- Two of these carry a control box with a rope winch behind a mast, and tie the mast to a rear post on each side.
- Datum: the mast's middle plane; distances run backward from it.
- Mast channel: its flat side touches the arm's inner face, up to 13 mm; from there a bend of 3 mm radius rounds it off to 16 mm.
- Post: 25 mm square, centred at 178 mm, touching the outer face. Channel and post faces stand 30 mm apart.
- A cross bar under the winch meets the inner face from 148 to 188 mm, its top level with the arm's.
- The box's floor lies on top from 109 to 271 mm. It is held at 132 and 248 mm by 4.2 mm tapping screws.
- Load on the winch's side, at its rated pull: the cross bar pulls up with 730 N and twists with 45 N m. Short peaks are half as much again.
- Splashed outdoors; 600 a year.

The space between channel and post is 30 mm, so a 30 mm square tube fills it and can be welded to both without packing. The cross bar's twist arrives as bending: 45 N m over the tube's 1,235 mm³ is 36 MPa, which a 1.2 mm wall of S235 carries easily.

The arm is sawn to 270 mm. It starts 2 mm behind the mast's middle plane, which gives 14 mm of lap on the channel for the weld, 11 mm of it on the flat, and ends 1 mm behind the box so that the whole floor is supported.

Two 3.3 mm pilot holes go through the upper wall only, for the tapping screws. A jig sets them, since the box's floor has matching holes. The arm is welded in and painted with the chassis.

CAD program (CadQuery, mm):

```python
"""Arm. Carries the control box and ties mast and post together; along z from its front end, +y up."""

import cadquery as cq

WALL = 1.2
TUBE_R = 2  # outer corner radius of the tube
TAPPING_PILOT = 3.3
ARM = 30
ARM_FRONT = 2
ARM_REAR = 272
BOX_Y = 110
TRAY_SCREWS = (22, 138)


def tube(w, h, length, wall=WALL):
    """Square tube along z from 0."""
    outer = cq.Workplane("XY").rect(w, h).extrude(length).edges("|Z").fillet(TUBE_R)
    inner = (
        cq.Workplane("XY")
        .rect(w - 2 * wall, h - 2 * wall)
        .extrude(length)
        .edges("|Z")
        .fillet(TUBE_R - wall)
    )
    return outer.cut(inner)


screw_holes = (
    cq.Workplane("XZ")
    .pushPoints([(0, BOX_Y + y - ARM_FRONT) for y in TRAY_SCREWS])
    .circle(TAPPING_PILOT / 2)
    .extrude(-ARM)
)

result = tube(ARM, ARM, ARM_REAR - ARM_FRONT).cut(screw_holes)
```
